A knock must not throw a watch's pallet fork to the wrong side while the balance is away. This part turns with the fork and prevents that by meeting a roller on the balance's staff.

Datum: the fork's axis, with x toward the balance, in mm.
- The balance's axis is at x = 2.65. Its roller is 1.04 across and 0.20 high. It has a hollow, 0.4 across and centred 0.6 from its axis, which faces the fork as the fork crosses over.
- The fork rests at 8° to either side. There the part must not rub on the roller. After a knock it must stop the fork before 3°, where the escape wheel would be released.
- It is pressed onto a seat 0.46 across and 0.15 long, in line with the fork.
- Up to x = 1.37 it moves in a channel 0.85 wide.
- It touches the roller only after a knock, and lightly. Low inertia is wanted.
- 20,000 a year.

The length decides everything. With its tip 2.2 mm from the axis, the finger clears the roller by 0.04 mm when the fork rests at 8°. After a knock the tip meets the roller at about 6°, well before the escape wheel is released at 3°. When the fork crosses over, the tip dips 0.07 mm inside the roller's edge and passes through the hollow, 0.05 mm from its bottom.

The finger is 0.3 mm wide, and its last 0.2 mm taper to a point that fits the hollow. At 8° it stays 0.08 mm clear of the channel's wall.

A thickness of 0.15 mm matches the seat and stays within the roller's height. Around the bore a 0.78 mm hub leaves a ring 0.165 mm wide, slightly more than the thickness, which suits blanking.

Loads are slight, so brass C260 strip is enough. The finger is blanked, and its 0.45 mm bore is shaved for a 0.01 mm press fit. A jig lines it up with the fork.

The part in CadQuery (millimetres):

```python
"""Guard finger."""

import cadquery as cq

THIN = 0.15
FORK_BORE = 0.45
FORK_HUB_D = 0.78
GUARD_L, GUARD_W, GUARD_POINT = 2.2, 0.3, 0.2

guard = (
    cq.Workplane("XY")
    .polyline([
        (0, -GUARD_W / 2),
        (GUARD_L - GUARD_POINT, -GUARD_W / 2),
        (GUARD_L, 0),
        (GUARD_L - GUARD_POINT, GUARD_W / 2),
        (0, GUARD_W / 2),
    ])
    .close()
    .extrude(THIN)
    .union(cq.Workplane("XY").circle(FORK_HUB_D / 2).extrude(THIN))
    .cut(cq.Workplane("XY").circle(FORK_BORE / 2).extrude(THIN))
)

result = guard
```
